Two million of these tubes a year each hold a sample, of which at least 3 mL is frozen in nitrogen vapour, and show its level to 0.2 mL; it is autoclaved at 121 °C, admits 8 mm pipettes and passes 12.7 mm holes. Measured up from the bench, its half-turn screw cap has a 12.5 mm skirt that ends at 59.0 mm, bored 11.3 mm up to 65.45 and 10.6 mm from 65.8; a right-hand two-start thread of 3.6 mm lead, with ridges 0.75 mm thick at 10.9 mm diameter, 10.62 mm crests, 45° lower flanks and 15° upper flanks that begin at 60.98; a flexible lip with a 9.54 mm bead at 69.0; and a flat roof that clamps the rim at 70.8. The tube bears 95 kPa and 0.25 N m, held by a rack with five radial slots, 1.6 mm wide and 72° apart in a 12 mm circle, whose ribs fall inward at 45° from 5 mm high.

The cap's bead fixes the seat: at 9.3 mm it squeezes the lip by 0.24 mm. The mouth opens to 9.55 mm to let the bead in. Between this seat and the 10.6 mm cap bore, a 10.4 mm neck leaves 0.55 mm of wall and 0.1 mm of play a side.

Below a shoulder at 58.7 mm, clear of the skirt, the barrel starts flush at 12.5 mm. Two ridges, each 165° long, start at 61 mm and face the cap's flanks at the same 15°.

Natural medical polypropylene bears the autoclave and shows the level. Injection moulding gives a true bore, narrowing only to 9.1 mm. The 31 ticks, filled flush with white ink so that they can be read, are 0.04 mm deep with 25° ramps, so they strip from a seamless cavity; the top one is 3.5 mL, which leaves room for ice.

Five drafted fins, at most 1.45 mm thick on an 11.7 mm circle, enter the rack. The 45° bottom clears its ribs.

CAD program (FreeCAD, mm):

```python
"""Tube."""

import math

import FreeCAD as App
import Part
from FreeCAD import Vector

EDGE_R = 0.15
SHOULDER_Z = 58.7
BARREL_LOW_D, BARREL_TOP_D = 11.9, 12.5  # cryovial: for holes of 12.7 to 13.8; 9 x 9 boxes, and 10 x 10 only at a pitch of 12.9
TIP_D, TIP_Z, HEEL_R = 3, 1.4, 2.5
BORE_LOW_D, BORE_TOP_D = 9.1, 9.3  # one slight, polished taper; its top is the seat of the seal
WELL_Z, WELL_R = 1.7, 3  # apex and rounding of the inside cone
FINS, FIN_ANGLE = 5, -99
FIN_D, FIN_H, FIN_T = 11.7, 6.8, 1.45
FIN_DRAFT, FIN_EDGE_R = 1, 0.3
ARCH_D, ARCH_SLOPE = 7, 50  # the room between the fins, under the tip
FILL = 3500  # the top mark, and the most that may be frozen: the rest of the nominal 4 mL is room for the ice
LONG_TICKS = range(500, FILL + 1, 500)
SHORT_TICKS = [volume for volume in range(LONG_TICKS[0], FILL, 100) if volume not in LONG_TICKS]
TICK_W, TICK_DEPTH, TICK_FLANK = 0.5, 0.04, 25  # shallow and ramped: the barrel strips from a one-piece cavity, with no seam
TICK_ANGLE, SHORT_ARC, LONG_ARC = -111, 20, 69
RIM_Z = 70.8
NECK_D, NECK_ROOT_R, SEAL_EDGE_R = 10.4, 0.5, 0.1
MOUTH_D, MOUTH_H = 9.55, 0.8
PITCH = 1.8
STARTS = 2
LEAD = PITCH * STARTS
THREAD_Z, THREAD_ANGLE = 61, 150  # where the loaded flanks begin
NECK_ARC = 165
RUN_OUT = 20
RIDGE_W, LOAD_FLANK, BACK_FLANK = 0.75, 15, 45  # a buttress, whose pull hardly spreads the skirt
NECK_CREST_D = 11.15
THREAD_SUNK = 0.1
BAND_D = 10.6
CAP_CREST_D = BAND_D + 0.02  # the cap's crests: the tip of its mould core, which forms its 10.6 bore, leaves through them

ORIGIN, Z_AXIS = Vector(0, 0, 0), Vector(0, 0, 1)


def slope(degrees):
    return math.tan(math.radians(degrees))


def turned(*corners):
    """A solid turned about Z from (r, z, rounding radius) corners, the first of them sharp."""
    points = [Vector(r, 0, z) for r, z, _ in corners]
    edges, last = [], points[0]
    for n in range(1, len(points)):
        corner, radius = points[n], corners[n][2]
        back = (points[n - 1] - corner).normalize()
        ahead = (points[(n + 1) % len(points)] - corner).normalize()
        half = back.getAngle(ahead) / 2
        start = corner + back * (radius / math.tan(half))
        end = corner + ahead * (radius / math.tan(half))
        if start.distanceToPoint(last) > 1e-6:
            edges.append(Part.LineSegment(last, start).toShape())
        if radius:
            middle = corner + (back + ahead).normalize() * (radius / math.sin(half) - radius)
            edges.append(Part.Arc(start, middle, end).toShape())
        last = end
    edges.append(Part.LineSegment(last, points[0]).toShape())
    return Part.Face(Part.Wire(edges)).revolve(ORIGIN, Z_AXIS, 360)


def thread(root_d, crest_d, z, arc):
    """All starts of a thread whose loaded flank rises from z; each end runs out to a point in the wall."""
    side = 1 if crest_d > root_d else -1  # the neck's ridge is loaded from below, the cap's from above
    middle, crest, back = (NECK_CREST_D + CAP_CREST_D) / 4, crest_d / 2, root_d / 2 - side * THREAD_SUNK
    points = [Vector(r, 0, (r - middle) * slope(LOAD_FLANK)) for r in (back, crest)]
    points += [Vector(r, 0, side * RIDGE_W - (r - middle) * slope(BACK_FLANK)) for r in (crest, back)]
    profile = Part.makePolygon(points + points[:1])
    helix = Part.makeHelix(LEAD, LEAD * arc / 360, back)
    ridge = Part.Wire(helix).makePipeShell([profile], True, True)
    ends = sorted([f for f in ridge.Faces if isinstance(f.Surface, Part.Plane)], key=lambda f: f.CenterOfMass.z)
    tips = []
    for end, turn in zip(ends, (-RUN_OUT, arc + RUN_OUT)):
        point = App.Rotation(Z_AXIS, turn).multVec(Vector(back, 0, LEAD * turn / 360))
        tips.append(Part.makeLoft([end.OuterWire, Part.Vertex(point)], True, True))
    ridge = ridge.fuse(tips)
    return [ridge.rotated(ORIGIN, Z_AXIS, THREAD_ANGLE + 360 * n / STARTS).translated(Vector(0, 0, z))
            for n in range(STARTS)]


def sample_room():
    """The bore and its rounded cone, up to the mouth."""
    rise = WELL_R * slope(45 / 2)  # from the apex to the lowest point of its rounding
    return turned((0, WELL_Z + rise, 0),
                  (rise, WELL_Z + rise, WELL_R),
                  (BORE_LOW_D / 2, WELL_Z + BORE_LOW_D / 2, WELL_R),
                  (BORE_TOP_D / 2, RIM_Z - MOUTH_H, 0),
                  (0, RIM_Z - MOUTH_H, 0))


def level(volume, full):
    """The height to which that volume fills the tapered bore, which holds full up to the mouth."""
    taper = (BORE_TOP_D - BORE_LOW_D) / 2 / (RIM_Z - MOUTH_H - WELL_Z - BORE_LOW_D / 2)
    r = ((BORE_TOP_D / 2) ** 3 - 3 * taper * (full - volume) / math.pi) ** (1 / 3)
    return RIM_Z - MOUTH_H - (BORE_TOP_D / 2 - r) / taper


heel_r, heel_z = BARREL_LOW_D / 2, TIP_Z + (BARREL_LOW_D - TIP_D) / 2
wall_taper = (BARREL_TOP_D / 2 - heel_r) / (SHOULDER_Z - heel_z)
room = sample_room()

# Star foot
sections = []
for z, inset in ((0, FIN_H * slope(FIN_DRAFT)), (FIN_H, 0)):
    x1, x2, y = TIP_D / 2 + inset, FIN_D / 2 - inset, FIN_T / 2 - inset
    sections.append(Part.makePolygon([Vector(x1, -y, z), Vector(x2, -y, z), Vector(x2, y, z),
                                      Vector(x1, y, z), Vector(x1, -y, z)]))
blank = Part.makeLoft(sections, True, True)
arch = Part.makeCone(ARCH_D / 2, 0, ARCH_D / 2 * slope(ARCH_SLOPE))
fins = []
for n in range(FINS):
    fin = blank.rotated(ORIGIN, Z_AXIS, FIN_ANGLE + 360 * n / FINS).cut(arch)
    fins.append(fin.makeFillet(FIN_EDGE_R, [e for e in fin.Edges if e.CenterOfMass.z < 0.001]))

# Bottom, barrel and neck
tube = turned((0, TIP_Z, 0),
              (TIP_D / 2, TIP_Z, HEEL_R),
              (heel_r, heel_z, HEEL_R),
              (BARREL_TOP_D / 2, SHOULDER_Z, EDGE_R),
              (NECK_D / 2, SHOULDER_Z, NECK_ROOT_R),
              (NECK_D / 2, RIM_Z, SEAL_EDGE_R),
              (0, RIM_Z, 0))
tube = tube.fuse(fins)

# Bore and lead-in
tube = tube.cut(room)
tube = tube.cut(Part.makeCone(BORE_TOP_D / 2, MOUTH_D / 2, MOUTH_H, Vector(0, 0, RIM_Z - MOUTH_H)))

# Ticks, each at the level of its volume
ticks = []
flank = TICK_DEPTH / slope(TICK_FLANK)
for volumes, arc in ((SHORT_TICKS, SHORT_ARC), (LONG_TICKS, LONG_ARC)):
    for volume in volumes:
        z = level(volume, room.Volume)
        r = heel_r + wall_taper * (z - heel_z)
        inner, outer = TICK_W / 2 - flank, TICK_W / 2 + flank
        points = [Vector(r - TICK_DEPTH, 0, z - inner), Vector(r + TICK_DEPTH, 0, z - outer),
                  Vector(r + TICK_DEPTH, 0, z + outer), Vector(r - TICK_DEPTH, 0, z + inner)]
        tick = Part.Face(Part.makePolygon(points + points[:1])).revolve(ORIGIN, Vector(0, 0, -1), arc)
        ticks.append(tick.rotated(ORIGIN, Z_AXIS, TICK_ANGLE))
tube = tube.cut(ticks)

tube = tube.fuse(thread(NECK_D, NECK_CREST_D, THREAD_Z, NECK_ARC))

result = tube.removeSplitter()
Part.show(result)
```
